The two halves of a self-balancing board twist against each other on this part, and it carries the bending between them. Measure from its middle plane.

- Each half has an aluminium barrel bored 30 H7, from 0.75 to 62 mm out.
- A washer 1.5 mm thick lies between the halves, and another on each barrel's outer end, up to 63.5 mm. Their bore is 30.3 mm. You must keep this stack together.
- A wire bundle in a sleeve 19.6 mm across passes through the middle. The wires turn away 78 mm out, so end before that.

The heaviest rider, doubled for kerbs, bends the joint with 134 N m. It twists 20 degrees each way, slowly and constantly, and gets splashed. Nobody will lubricate it after assembly. We need 50,000 a year.

The wires need a hole and the barrels fix the outside, so this is a tube: 29.94 mm outside, 23 mm bore, 138 mm long. The 0.06 mm taken off the diameter lets it turn in the H7 bores.

Grease has to last for life, so each barrel gets a store. From 22 to 42 mm out the tube is waisted to 29.2 mm, with 2 mm ramps. A land about 20 mm long remains on each side of the waist to carry the load.

The waist is the weakest section inside the barrels: 134 N m / 1,503 mm³ = 89 MPa at most. Steel C45 takes that easily and gives a hard enough running face. It is turned from drawn tube and ground in one pass, so both journals are in line.

Grooves of 28.6 mm, 1.6 mm wide, start 63.6 mm out. They take standard 30 x 1.5 retaining rings, which hold the outer washers. Both ends are chamfered, outside for assembly and inside for the wires.

CAD program (CadQuery, mm):

```python
"""Pivot tube."""

import cadquery as cq

PIVOT_D, PIVOT_BORE, PIVOT_PLAY = 30, 23, 0.06
GREASE_Y0, GREASE_Y1, GREASE_D, GREASE_RAMP = 22, 42, 29.2, 2
BARREL_END = 62
WASHER_T = 1.5
CLIP_T, CLIP_GROOVE, TUBE_END = 1.5, 28.6, 69
GROOVE_Y = BARREL_END + WASHER_T + 0.1


def make_pivot_tube():
    """It runs in EP2 lithium grease, which is packed into a waist in the middle of each barrel and coats the washers."""
    radius, groove = (PIVOT_D - PIVOT_PLAY) / 2, GROOVE_Y
    waist = [
        (radius, GREASE_Y0),
        (GREASE_D / 2, GREASE_Y0 + GREASE_RAMP),
        (GREASE_D / 2, GREASE_Y1 - GREASE_RAMP),
        (radius, GREASE_Y1),
    ]
    end = [
        *waist,
        (radius, groove),
        (CLIP_GROOVE / 2, groove),
        (CLIP_GROOVE / 2, groove + CLIP_T + 0.1),
        (radius, groove + CLIP_T + 0.1),
        (radius, TUBE_END - 1),
        (radius - 1, TUBE_END),
        (PIVOT_BORE / 2 + 0.8, TUBE_END),
        (PIVOT_BORE / 2, TUBE_END - 0.8),
    ]
    return (
        cq.Workplane("XZ")
        .polyline([*end, *[(r, -z) for r, z in reversed(end)]])
        .close()
        .revolve(360, (0, 0, 0), (0, 1, 0))
    )


result = make_pivot_tube()
```
